On the right side of a sprung crawler, each of three shock absorbers pushes up and back against a bracket on the hull; 150 a year. From the shock's upper axis at the hull face, x forward and z up, the 6 mm hull plate has M6 threads at −46/−57, −4/−57 and −29/2. The shock's eye turns on a 12 mm pin that is pressed 16 mm deep into the bracket and seats its collar 30 mm from the hull, which puts the eye's middle at 38 mm; the shock leans 24 to 31° from vertical, its foot forward, and a 36 mm spring collar begins 15 mm down it from the pin, while its spring pushes with up to 1.2 kN at full stroke, in mud and spray.

The spring collar leaves little room round the pin. I give the bracket an ear of 12 mm radius, which stays inside the 15 mm at which the collar begins. The main block stands behind the shock, with its front face 12 mm behind the axis.

The ear is 30 mm thick, so the pin's collar seats where the shock needs it and the 16 mm press fit lies wholly inside it. The block beside it stands 44 mm from the hull.

The shock's upward push, 1.1 kN at 38 mm, makes 42 N m and tries to lift the bracket's lower end. Two of the three screws are there, 73 mm below the top edge, and take about 0.6 kN together. The backward push, up to 0.6 kN at the same 38 mm, makes another 23 N m and tries to lift the front edge, 42 mm from the block's rear edge to the front screw. So the front one of the two takes nearly all of the 0.6 kN, which is little for an M6.

It is milled from 6061-T6 and anodised. The foot is 8 mm thick, and the upper screw sits in a 12 mm counterbore down to the same 8 mm.

The model, in CadQuery:

```python
"""Right spring bracket. From the shock's upper axis at the hull face, x runs forward, y up (the brief's z) and z out from the hull."""

import math
import cadquery as cq

CLEAR = {3: 3.4, 4: 4.5, 5: 5.5, 6: 6.6, 8: 9, 10: 11}  # ISO 273 clearance holes


def toward(start, length, degrees):
    return start[0] + length * math.cos(math.radians(degrees)), start[1] + length * math.sin(math.radians(degrees))


HULL_Y = 190
ARM_Y = 236
EYE_PIN = 12
EYE_W = 12
EYE_COLLAR_T = 2
SHOCK_Y = ARM_Y - EYE_COLLAR_T - EYE_W / 2
BRACKET_X, BRACKET_Z, BRACKET_T = (-46, -12), (-48, 16), 44  # upright, from the shock's upper eye
BRACKET_FOOT_X, BRACKET_FOOT_H, FOOT_T, BRACKET_EAR_D = (-56, 6), 18, 8, 24
BRACKET_SCREWS = [(-46, -57), (-4, -57), (-29, 2)]


def plate(corners, thickness):
    """A polygon, extruded from the hull face. A corner is (x, y), or (x, y, radius)."""
    body = cq.Workplane("XY").polyline([c[:2] for c in corners]).close().extrude(thickness)
    for x, y, radius in [c for c in corners if len(c) == 3]:
        body = body.edges(cq.selectors.NearestToPointSelector((x, y, thickness / 2))).fillet(radius)
    return body


(rear, front), (low, top), (heel, toe), ear = BRACKET_X, BRACKET_Z, BRACKET_FOOT_X, BRACKET_EAR_D / 2
sole, reach = low - BRACKET_FOOT_H, SHOCK_Y - EYE_W / 2 - EYE_COLLAR_T - HULL_Y

foot = plate([(heel, sole, 3), (toe, sole, 3), (toe, low, 3), (front, low, 6.5), (front, 0), (rear, 0), (rear, low, 6.5), (heel, low, 3)], FOOT_T)
web = plate([(rear, low + 1, 4), (front, low + 1, 4), (front, -ear, 6.5), (0, -ear), toward((0, 0), ear, 74), (front - 1, top), (rear, top, 4)], reach)
upright = plate([(rear, low + 1, 4), (front, low + 1, 4), (front, top, 3), (rear, top, 4)], BRACKET_T)

pin_hole = cq.Workplane("XY").circle(EYE_PIN / 2).extrude(BRACKET_T)
screw_holes = cq.Workplane("XY").pushPoints(BRACKET_SCREWS).circle(CLEAR[6] / 2).extrude(BRACKET_T)
head_hole = cq.Workplane("XY", origin=(*BRACKET_SCREWS[2], FOOT_T)).circle(12 / 2).extrude(BRACKET_T)

result = (
    foot.union(web)
    .union(cq.Workplane("XY").circle(ear).extrude(reach))
    .union(upright)
    .cut(pin_hole)
    .cut(screw_holes)
    .cut(head_hole)
)
```
